A 500 x 350 mm catering tray rests on pads in a robot's rack, and a rail at each 350 mm end must keep it from sliding while staff can still lift it straight out. From the tray's centre (x forward, y along its 500 side, mm), the tray has 42 mm corner radii, and its walls measure 326 x 476 at the top of the 3 mm deep rim and lean inward by 14 degrees below it. The rail is carried by a 1.5 mm stainless frame whose top edge lies 3 below the rim's underside, at y = 240 to 241.5 and x = -68 to 82. With 15 kg aboard and a 10 degree tilt the tray pushes with about 27 N, on both rails along x but on one alone along y. Food is spilt here, the rack is washed daily, and the need is 600 a year.

The tray must be held both ways, so a straight bar at its end is not enough. This rail follows the tray's end and hooks 50 mm round both corners. Two of them make the two ends of a ring, and the tray drops in from above.

It is one flat piece of 4 mm 304, laser-cut with no bends, welded on the frame's top edge and polished with the rack. That is more than the 3 mm under the rim, so the rack's designer is asked for tray pads 6 mm high instead of 4. The rail then fills 4 of 5 mm, and the tray still sits on its pads; on 4 mm pads it would sit on the rail.

The outer edge matches the rim at 500 x 350, so the rail hides under it. The inner edge measures 328 x 478, which leaves a strip 11 wide. At the rail's top, 4 mm below the rim's, the tray's walls have come in to 324 x 474, so they have 2 mm of play a side.

A hook takes about 13 N at a lever of some 40 mm. 520 N mm / 81 mm3 is about 6 MPa in the plane of the strip. The hooks' ends are rounded to 4 mm.

The load downward sets the thickness. The hooks stand out some 100 mm past the end of the frame, and a full tray set down askew can leave a quarter of its weight, 40 N, on one of them. In 2 mm sheet 4000 N mm / 7.3 mm3 is about 550 MPa, and 304 yields at about 210, so some 15 N already bends a hook for good. In 4 mm sheet 4000 N mm / 29 mm3 is about 140 MPa. The model below doesn't include the pads.

The model, in FreeCAD:

```python
"""Tray rail."""

import FreeCAD as App
import Part
from FreeCAD import Vector

UPPER_TRAY = (350, 500, 45)
TRAY_RIM = 12
TRAY_R = 42
TRAY_RAIL_T, TRAY_RAIL_HOOK = 4, 50  # a rail on each frame hooks round two corners of the upper tray, 1 under its rim on pads 6 high


def upright_edges(shape):
    return [e for e in shape.Edges if e.BoundBox.ZLength > TRAY_RAIL_T / 2]


def rounded_plate(length, width, radius):
    plate = Part.makeBox(length, width, TRAY_RAIL_T, Vector(-length / 2, -width / 2, 0))
    return plate.makeFillet(radius, upright_edges(plate))


def tray_rail_blank():
    """One end of a ring under the upper tray's rim; its origin is the tray's middle."""
    length, width, _ = UPPER_TRAY
    ring = rounded_plate(length, width, TRAY_R).cut(
        rounded_plate(length - 2 * TRAY_RIM + 2, width - 2 * TRAY_RIM + 2, TRAY_R - TRAY_RIM + 1)
    )
    end_y = width / 2 - TRAY_RAIL_HOOK
    rail = ring.common(Part.makeBox(2 * length, 2 * TRAY_RAIL_HOOK, TRAY_RAIL_T, Vector(-length, end_y, 0)))
    corners = [e for e in upright_edges(rail) if abs(e.CenterOfMass.y - end_y) < 0.01]
    return rail.makeFillet(4, corners)


result = tray_rail_blank()
Part.show(result)
```
